- Outer bearing of a crank shaft, where the shaft leaves a grease-filled gear case. It also keeps the shaft from coming out.
- Datum: the floor of a 31 mm recess in the case's iron wall; distances along the shaft.
- Wall: M24 × 1.5 thread inwards from that floor. The wall's outer face leans 20° from square to the shaft and lies about 6 mm out on the axis. The tilt scale's round cap, 18 mm thick, lies on that face, and its edge passes about 18 mm from the axis.
- Shaft: 15.97 mm, nitrided and ground. Its shoulder stands 28.3 mm in and needs 0.3 mm of play. Its other bearing is centred 125 mm in.
- Side load: up to 87 N from the operator's hand, 225 mm out, besides the push of the gear.
- It is removed whenever the shaft is taken out.
- Slow turning by hand; coolant outside.
- 40 pieces a year.

Bearing, end stop and plug are combined in one threaded bush. CuSn12 bronze runs well on a nitrided shaft at hand speed, so no separate liner is needed.

The bore is 16 mm and 72 mm long. The hand's 87 N loads it with 87 × 350/133 = 229 N, only 229/(16 × 72) = 0.2 MPa, so the gear's push can be added with ease. The length also steadies a crank that hangs far out.

The gland reaches 28 mm in, which leaves the shaft's shoulder its 0.3 mm. A 30 mm collar seats on the recess floor and fixes that position, so the play needs no setting. A groove 3.15 mm wide behind the collar ends the thread, so that the collar seats fully.

The outer 7 mm of the collar is cut to a 24 mm square for a spanner. The spanner sets the collar's length: the leaning wall stands 6 + 26 × tan 20° = 15.5 mm out at the upper rim of the spanner's head, 26 mm from the axis. The tilt scale's cap, beside the shaft, is also in the spanner's way, and its face stands up to 6 + 18/cos 20° + 26 × tan 20° = 34.6 mm out within the head's reach. A collar of 12 mm would end 3.5 mm short of the wall's height there and 22.6 mm short of the cap's. The collar is therefore 44 mm long, so that the 7 mm square starts 37 mm out and clears both wall and cap. The crank's socket starts 58 mm out, which leaves room. Thread and bore are turned in one chucking, to keep the shaft in line with the case.

The model, in FreeCAD:

```python
"""Gland. z runs along the shaft, out of the case; the recess floor is at z = 92."""

import FreeCAD as App
import Part
from FreeCAD import Vector


def steps(z, *rungs, edge=0.5):
    """Outline of a stepped shaft from (diameter, end) rungs, with its edges broken; of a bore, if edge is negative."""
    points, sizes = [], [None, *(d for d, _ in rungs), None]
    for before, (d, end), after in zip(sizes, rungs, sizes[2:]):
        first, last = (edge * bool(d and (other is None or (d - other) / edge > 2)) for other in (before, after))
        points += [(d / 2 - first, z), (d / 2, z + abs(first)), (d / 2, end - abs(last)), (d / 2 - last, end)]
        z = end
    return list(dict.fromkeys(points))


GLAND_START = 64
GLAND_SEAT = 92
GLAND_END = 136  # far enough out for a spanner to clear the tilt scale's cap


def spin(points):
    section = Part.makePolygon([Vector(r, 0, z) for r, z in [*points, points[0]]])
    return Part.Face(section).revolve(Vector(0, 0, 0), Vector(0, 0, 1), 360)


def turn(outside, inside=(), grooves=()):
    (_, z0), (_, z1) = outside[0], outside[-1]
    shape = spin([(0, z0), *outside, (0, z1)])
    if inside:
        shape = shape.cut(spin([(0, inside[0][1]), *inside, (0, inside[-1][1])]))
    for d, z, width in grooves:
        shape = shape.cut(spin([(d / 2, z), (d, z), (d, z + width), (d / 2, z + width)]))
    return shape


def cut_square(shape, size, z0, z1):
    """Leaves a square of a round end."""
    waste = Part.makeBox(3 * size, 3 * size, z1 - z0, Vector(-1.5 * size, -1.5 * size, z0))
    waste = waste.cut(Part.makeBox(size, size, z1 - z0, Vector(-size / 2, -size / 2, z0)))
    return shape.cut(waste)


# (radius, z) outlines; grooves as (root diameter, z, width)
GLAND = (steps(GLAND_START, (24, GLAND_SEAT), (30, GLAND_END), edge=1), steps(GLAND_START, (16, GLAND_END), edge=-0.5), [(21.5, GLAND_SEAT - 3.15, 3.15)])
GLAND_SQUARE = (24, GLAND_END - 7, GLAND_END)

gland = turn(*GLAND)
gland = cut_square(gland, *GLAND_SQUARE)

result = gland.removeSplitter()
Part.show(result)
```
